This is the turning shell of a wheel with its motor inside. It carries the magnets round a fixed stator and drives the tyre with up to 9 N m.

Distances run outward from the wheel's inner face:
- Stator: 127 mm across; windings from 7 to 31 mm.
- Magnet ring: 139.94 mm outside, 128 mm inside, from 10 to 28 mm, bonded in.
- Ball bearing: 35 mm outside, from 27 to 37 mm. Its outer ring turns with the wheel.
- Inner plate: closes the open side at 3 mm, with a 140 mm spigot, whose O-ring seals in the drum's bore, and five M4 screws on radius 77.
- Tyre: 189 mm bore from 2 to 37 mm, a 193 mm recess 2 mm deep at its inner face, and ten slots, 5 mm wide and 1.2 deep.
- Wheel cover: five 2.9 mm screws on radius 86; its bosses end at 30.5 mm.

The wheel is 46 mm wide. Water must stay out of the motor. Two per mower, 80,000 a year.

The magnets run 0.5 mm from the stator, so the magnet seat and the bearing seat must share one axis. I die-cast the drum in A380 with 0.5 mm of stock at the mouth of both, which the draft raises to 0.9 mm at the deep end of the bearing seat and 1.4 mm at that of the magnet seat, then bore them in one chucking. At 80,000 a year the die is worthwhile, and aluminium carries the motor's heat out.

The bearing seat is 34.98 mm, a press fit, because the outer ring turns under the load and would creep in a loose one. The hub's outer end is closed by a 2.5 mm wall, so no shaft seal is needed there.

A 3 mm web joins hub and barrel, 3 mm clear of the windings. Outside the barrel, a 2.5 mm ledge and ten ribs carry the rim. The ledge takes the cover's screws from inside. Five bosses, cored from both ends to avoid thick metal, are tapped M4 for the plate.

Ten cast keys drive the tyre, and a low flange stops it at the inner face.

The part in FreeCAD (millimetres):

```python
"""Drum."""

import math
import FreeCAD as App
import Part
from FreeCAD import Vector


def polar(radius, angle, centre=(0, 0)):
    return centre[0] + radius * math.cos(math.radians(angle)), centre[1] + radius * math.sin(math.radians(angle))


def ring_of(count, radius, start=0, centre=(0, 0)):
    return [polar(radius, start + 360 * k / count, centre) for k in range(count)]


def lean(height, draft):
    """How far a drafted wall leans over its height."""
    return abs(height) * math.tan(math.radians(draft))


def rect(x0, x1, y0, y1, r=0):
    return [(x0, y0, r), (x1, y0, r), (x1, y1, r), (x0, y1, r)]


def panel(at, length, width, r=0):
    return rect(at[0] - length / 2, at[0] + length / 2, at[1] - width / 2, at[1] + width / 2, r)


CLEAR_S = 3.3
RIM_R = 94.5
COVER_SCREWS, PLATE_SCREWS, TYRE_KEYS = ring_of(5, 86, 18), ring_of(5, 77), 10
STATOR_Z = (11, 27)
RING_D = 140
RING_Z = (10, 28)
BEARING_6003 = (17, 35, 10)
WHEEL_SEAT = BEARING_6003[1] - 0.02
BARREL_Z0, DRUM_WEB_Z, DRUM_LEDGE_Z, STOCK = 3, (34, 37), (28, 30.5), 0.5


def outline(corners, z=0.0, grow=0.0):
    """A closed wire through corners (x, y, radius), counter-clockwise, moved outward by grow."""
    spots, bends = [Vector(c[0], c[1], z) for c in corners], []
    for k, spot in enumerate(spots):
        a, b = (spot - spots[k - 1]).normalize(), (spots[(k + 1) % len(spots)] - spot).normalize()
        turn = math.atan2(a.cross(b).z, a.dot(b))
        out = Vector(a.y + b.y, -a.x - b.x, 0) * (1 / (1 + a.dot(b)))
        corner = spot + out * grow
        r = max(corners[k][2] + math.copysign(1, turn) * grow, 0.3) if len(corners[k]) > 2 and corners[k][2] else 0
        back = r * math.tan(abs(turn) / 2)
        middle = corner + (b - a).normalize() * (r * (1 / math.cos(turn / 2) - 1))
        bends.append((corner - a * back, middle, corner + b * back, r))
    edges = []
    for (start, middle, end, r), after in zip(bends, bends[1:] + bends[:1]):
        if r:
            edges.append(Part.Arc(start, middle, end).toShape())
        edges.append(Part.LineSegment(end, after[0]).toShape())
    return Part.Wire(edges)


def pad(corners, z0, z1, draft):
    """A solid on the outline from z0 to z1; it narrows toward z1 by the draft."""
    return Part.makeLoft([outline(corners, z0), outline(corners, z1, -lean(z1 - z0, draft))], True, True)


def rod(d, z0, z1, at=(0, 0), draft=0.0):
    """A round pad or hole of diameter d at z0; with draft it narrows toward z1."""
    base, way = Vector(at[0], at[1], z0), Vector(0, 0, z1 - z0)
    if not draft:
        return Part.makeCylinder(d / 2, abs(z1 - z0), base, way)
    return Part.makeCone(d / 2, d / 2 - lean(z1 - z0, draft), abs(z1 - z0), base, way)


def rib(a, b, tip, root, width, draft):
    """A rib from a to b, of that width at its tip."""
    length, angle = math.dist(a, b), math.degrees(math.atan2(b[1] - a[1], b[0] - a[0]))
    shape = pad(rect(0, length, -width / 2, width / 2), tip, root, -draft)
    return shape.rotated(Vector(0, 0, 0), Vector(0, 0, 1), angle).translated(Vector(a[0], a[1], 0))


def turned(profile, at=(0, 0)):
    """The profile (radius, z) revolved about an upright axis."""
    points = [Vector(r, 0, z) for r, z in profile]
    face = Part.Face(Part.makePolygon(points + points[:1]))
    return face.revolve(Vector(0, 0, 0), Vector(0, 0, 1), 360).translated(Vector(at[0], at[1], 0))


def spun(shape, count, start=0):
    return [shape.rotated(Vector(0, 0, 0), Vector(0, 0, 1), start + 360 * k / count) for k in range(count)]


def tyre_keys():
    return spun(pad(panel((RIM_R - 0.5, 0), 3.4, 5), 1, 30, 1), TYRE_KEYS)


def drum_casting():
    """The drum as it leaves the die, with stock in its seats."""
    (web0, web1), (ledge0, ledge1), bore, top = DRUM_WEB_Z, DRUM_LEDGE_Z, BEARING_6003[1] / 2 - STOCK, STATOR_Z[1] + BEARING_6003[2]
    barrel = RING_D / 2 - STOCK
    part = turned([(0, top + 1.5), (13, top + 1.5), (13.2, top - STOCK), (bore - 0.4, top - STOCK), (bore, STATOR_Z[1] + 1), (bore + 3.5, STATOR_Z[1] + 1), (bore + 3.9, web0),
                   (barrel - 3.3, web0), (barrel - 3, RING_Z[1] - STOCK), (barrel - 0.9, RING_Z[1] - STOCK), (barrel, BARREL_Z0 - STOCK), (barrel + 3.2, BARREL_Z0 - STOCK), (barrel + 4, ledge0),
                   (RIM_R - 3.4, ledge0), (RIM_R - 2.4, 0), (RIM_R + 2, 0), (RIM_R + 1.95, 2), (RIM_R, 2), (RIM_R - lean(web1 - 2, 1), web1), (RIM_R - 3, web1), (RIM_R - 3.3, ledge1),
                   (barrel + 1.5, ledge1), (barrel + 0.5, web1), (bore + 3.7, web1), (bore + 3.2, top + 4), (0, top + 4)])
    part = part.fuse(tyre_keys()).removeSplitter()
    boss = [(barrel + 1.8, -4.3), (PLATE_SCREWS[0][0] + 4.3, -4.3, 4.2), (PLATE_SCREWS[0][0] + 4.3, 4.3, 4.2), (barrel + 1.8, 4.3)]
    bosses = spun(pad(boss, BARREL_Z0 - STOCK, ledge0 + 1, -1.5), len(PLATE_SCREWS))
    ribs = spun(rib((barrel + 2, 0), (RIM_R - 2, 0), 7, ledge0 + 1, 1.8, 1.5), TYRE_KEYS)
    part = part.fuse(bosses + ribs).removeSplitter()
    part = part.cut([rod(CLEAR_S, ledge0 - 1, ledge1 + 1, at) for at in COVER_SCREWS])
    # the bosses are cored from both ends
    part = part.cut([rod(3.1, BARREL_Z0 - 1, BARREL_Z0 + 8, at, 2) for at in PLATE_SCREWS]
                    + [rod(5.6, ledge1 + 1, BARREL_Z0 + 15, at, 2) for at in PLATE_SCREWS])
    return part.removeSplitter()


def tapped(d, z, way, thread, depth, at=(0, 0)):
    """A blind tapped hole from the face at z: the thread at its major diameter, then the tap drill and its point."""
    core = (d - {3: 0.5, 4: 0.7, 5: 0.8}[d]) / 2
    return turned([(r, z + way * h) for r, h in ((0, -1), (d / 2, -1), (d / 2, thread), (core, thread), (core, depth), (0, depth + 0.6 * core))], at)


part = drum_casting()
part = part.cut(turned([(0, -1), (RIM_R - 11, -1), (RIM_R - 11, BARREL_Z0), (RING_D / 2 + 0.6, BARREL_Z0), (RING_D / 2, BARREL_Z0 + 1.6), (RING_D / 2, RING_Z[1]), (WHEEL_SEAT / 2 + 0.5, RING_Z[1]),
                        (WHEEL_SEAT / 2, RING_Z[1] + 0.5), (WHEEL_SEAT / 2, STATOR_Z[1] + BEARING_6003[2]), (0, STATOR_Z[1] + BEARING_6003[2])]))
part = part.cut([tapped(4, BARREL_Z0, 1, 9, 12, at) for at in PLATE_SCREWS])

result = part.removeSplitter()
Part.show(result)
```
